The forearm of a robot, between its roll joint and wrist. z = 0 is the tube's shoulder at the roll joint and grows toward the wrist; angles are seen from the roll joint.
- Roll joint: spigot Ø75.98, end face at z = 1, twelve radial M4 threads at z = -4, every 30° from 0°. A 3.02 mm slot for a 3 mm dowel lies at radius 35.5, 6.5°.
- Its housing, Ø95 outside and Ø90 inside, turns beyond z = -8. A rubber ring on Ø89 covers the screws and seals on Ø87 from z = -7.7 to -10.4.
- Wrist housing, Ø75: face at z = 275, Ø69 collar back to z = 264. A band on Ø69 covers z = 257 to 275.
- Joining piece Ø61.9, bonded inside from z = 235.7 to 263.7; four 3 mm pins at z = 259.7, 22.5° and every 90°.
- Outside at most Ø100; wires inside.
- 107 N m, bending or twist.
- 500 a year.

The roll joint's spigot has to be gripped from outside, so this end is a socket: Ø76, inside a collar that reaches 11 mm past the shoulder. Twelve pockets, 4.2 mm deep, sink the M4 heads below Ø89. The collar then steps down to a plain Ø87 land for the ring's seal.

From Ø95 the outside eases to a slim Ø75. The weakest section lies under the wrist's band, Ø69 outside and Ø62 inside. Its section modulus is 11,200 mm³, and 107 N m gives 10 MPa, far below what 6061-T6 bears.

Turning from tube suits the round shape. The inside is bored to Ø68 from each end, at most 120 mm deep, and a Ø60 rib remains between. The wrist end has a Ø62 lap, 28 mm long, for the bonded piece, with a step to stop it. The cross holes back up the bond with pins, and the band hides them.

The model, in FreeCAD:

```python
"""Forearm tube. z = 0 is the shoulder at the roll joint, as in the brief, but here z grows toward that joint: the wrist end lies at z = -263.7."""

import math
import FreeCAD as App
import Part
from FreeCAD import Vector

FOREARM = 385  # axis 3 to axis 5
SEAM_RING, COVER_RING = 4.5, 3.5  # widths; the radial screws lie under the two
GAP = SEAM_RING + COVER_RING
LAND_Z, LAND_STEP = 7.7, 1  # beyond the screws the collar steps in to an unbroken land for the rubber ring's seal
SEAT_CUTTER = 11  # the T-slot cutter (DIN 851) that rounds the ends of the screws' pockets
COLLAR = 11  # length of the collar round each socket
SOCKET_FLOOR = -1
PIN_D = 3
PIN_LENGTH = 6
PIN_INSET = 2.5
LEAD_IN = 0.5
PIN_FIT = 0.02  # a dowel's reamed holes are so much tighter on one side, and wider on the other
COUNTERBORE = {3: (6, 3.2), 4: (7.5, 4.2)}


class JointSize:
    """One size of joint. Its z runs from the output to the cap, its x along the branch; they cross at the origin."""

    def __init__(self, d, nose, branch, band, socket, count, radial_screw, pin_angle, gear_d):
        self.branch = branch
        self.band = band
        self.socket = socket
        self.radial_screw = radial_screw
        self.pin_angle = pin_angle
        self.r = d / 2
        self.collar = gear_d - 1
        self.reach = nose + GAP  # to the shoulder of what it turns
        self.seat_r = self.collar / 2 - COUNTERBORE[radial_screw[0]][1]
        self.seat_height = COUNTERBORE[radial_screw[0]][0]
        self.seat_flat = self.seat_height - 0.5
        self.seat_floor = (GAP - self.seat_height) / 2
        self.pin_r = socket / 2 - PIN_INSET
        self.radial_angles = spaced(count)


def polar(r, angle, z=0):
    return Vector(r * math.cos(math.radians(angle)), r * math.sin(math.radians(angle)), z)


def spaced(count, shift=0.0):
    return [(k + shift) * 360 / count for k in range(count)]


MEDIUM = JointSize(d=95, nose=55, branch=58, band=18, socket=76, count=12, radial_screw=(4, 10), pin_angle=6.5, gear_d=90)
SMALL = JointSize(d=75, nose=39.5, branch=47, band=18, socket=58, count=8, radial_screw=(3, 8), pin_angle=11.25, gear_d=70)
FOREARM_FLARE = ((14, 30), (39, 95))  # place and radius of the outside's two bends, from the shoulder at the roll joint
FOREARM_LENGTH = FOREARM - MEDIUM.reach - SMALL.branch - SMALL.band
TUBE_WALL = 3.5
TUBE_BORED = 120
FOREARM_RIB = 60
TUBE_MOUTH = 24  # the wide end keeps its thick wall so far
SLEEVE = 28
SLEEVE_STOP = (1, 3)
NECK_END = COLLAR + 0.3  # where a band's seat begins, from the collar's root
CROSS_PIN, CROSS_PIN_Z, CROSS_PINS = (3, 10), 15.3, 4  # back up the bond, under the band


def section(*corners):
    """Half section of a round piece. A corner is (r, z), (r, z, chamfer) or (r, z, "R", radius)."""
    points = [Vector(c[0], 0, c[1]) for c in corners]
    bends = []
    for i, c in enumerate(corners):
        p = points[i]
        back = (points[i - 1] - p).normalize()
        ahead = (points[(i + 1) % len(points)] - p).normalize()
        if len(c) == 2:
            bends.append([p])
        elif c[2] == "R":
            radius, half = c[3], back.getAngle(ahead) / 2
            tangent = radius / math.tan(half)
            middle = p + (back + ahead).normalize() * (radius / math.sin(half) - radius)
            bends.append([p + back * tangent, middle, p + ahead * tangent])
        else:
            bends.append([p + back * c[2], p + ahead * c[2]])
    edges = []
    for bend, following in zip(bends, bends[1:] + bends[:1]):
        if len(bend) == 3:
            edges.append(Part.Arc(*bend).toShape())
        elif len(bend) == 2:
            edges.append(Part.LineSegment(*bend).toShape())
        edges.append(Part.LineSegment(bend[-1], following[0]).toShape())
    return Part.Face(Part.Wire(edges))


def from_outside(r, angles, z, d, depth):
    """Round cutters that start at radius r and run toward the axis."""
    cutter = Part.makeCylinder(d / 2, depth, Vector(r, 0, z), Vector(-1, 0, 0))
    return [cutter.rotated(Vector(0, 0, 0), Vector(0, 0, 1), a) for a in angles]


def socket_corners(j):
    """Collar and bore of a socket, from the collar's root on z = 0 to its floor."""
    r, land = j.collar / 2, j.collar / 2 - LAND_STEP
    return [(r, 0), (r, LAND_Z, LEAD_IN), (land, LAND_Z), (land, COLLAR, LEAD_IN), (j.socket / 2, COLLAR, LEAD_IN), (j.socket / 2, SOCKET_FLOOR)]


def screw_seats(j):
    """Pockets that sink the radial screws' heads in a collar. They are closed toward its end, and leave the land whole."""
    near, far, y, z = j.seat_r, j.seat_r + SEAT_CUTTER, j.seat_flat / 2, j.seat_floor
    middle, tip = (near + far) / 2, y + SEAT_CUTTER / 2
    slot = Part.Wire([
        Part.LineSegment(Vector(near, y, z), Vector(near, -y, z)).toShape(),
        Part.Arc(Vector(near, -y, z), Vector(middle, -tip, z), Vector(far, -y, z)).toShape(),
        Part.LineSegment(Vector(far, -y, z), Vector(far, y, z)).toShape(),
        Part.Arc(Vector(far, y, z), Vector(middle, tip, z), Vector(near, y, z)).toShape(),
    ])
    seat = Part.Face(slot).extrude(Vector(0, 0, j.seat_height))
    return [seat.rotated(Vector(0, 0, 0), Vector(0, 0, 1), a) for a in j.radial_angles]


def socket_holes(j):
    m = j.radial_screw[0]
    radial = from_outside(j.seat_r, j.radial_angles, GAP / 2, m + 0.3, j.seat_r - j.socket / 2 + 0.5)
    place, down = polar(j.pin_r, j.pin_angle, SOCKET_FLOOR), Vector(0, 0, -1)
    d, depth = PIN_D - PIN_FIT, PIN_LENGTH / 2
    reamed = Part.makeCylinder(d / 2, depth, place, down)
    drilled = Part.makeCylinder((d - 0.2) / 2, depth + 0.7, place, down)
    return [*radial, reamed, drilled]


def narrow_end_corners(j, rib, shoulder):
    """From a tube's shoulder over the band's seat, and in through the lap and the thin wall as far as the rib."""
    end, lap, bore, stop = j.band - NECK_END, rib + SLEEVE_STOP[0], j.r - TUBE_WALL, SLEEVE + SLEEVE_STOP[1]
    corners = [(j.r, 0, 0.3), (j.collar / 2, 0), (j.collar / 2, end, LEAD_IN), (lap, end, LEAD_IN), (lap, end - SLEEVE), (rib, end - SLEEVE),
               (rib, end - stop), (bore, end - stop), (bore, end - TUBE_BORED), (rib, end - TUBE_BORED)]
    return [(r, shoulder - z, *edge) for r, z, *edge in corners]


def cross_pin_holes(r, depth, z):
    # the cutters start 1 mm clear of the round surface
    return from_outside(r + 1, spaced(CROSS_PINS, 0.25), z + CROSS_PIN_Z, CROSS_PIN[0], depth + 1)


def forearm_tube_holes():
    return [*socket_holes(MEDIUM), *cross_pin_holes(SMALL.collar / 2, 4, -FOREARM_LENGTH - SMALL.band)]


def forearm_tube_section():
    (top, top_round), (neck, neck_round) = FOREARM_FLARE
    bore, rib = SMALL.r - TUBE_WALL, FOREARM_RIB / 2
    return section(*narrow_end_corners(SMALL, rib, -FOREARM_LENGTH)[::-1], (SMALL.r, -neck, "R", neck_round),
                   (MEDIUM.r, -top, "R", top_round), (MEDIUM.r, 0, 0.3), *socket_corners(MEDIUM), (rib, SOCKET_FLOOR, LEAD_IN),
                   (rib, COLLAR - TUBE_MOUTH), (bore, COLLAR - TUBE_MOUTH), (bore, COLLAR - TUBE_BORED), (rib, COLLAR - TUBE_BORED))


tube = forearm_tube_section().revolve(Vector(0, 0, 0), Vector(0, 0, 1), 360)
tube = tube.cut(screw_seats(MEDIUM))
tube = tube.cut(forearm_tube_holes())

result = tube
Part.show(result)
```
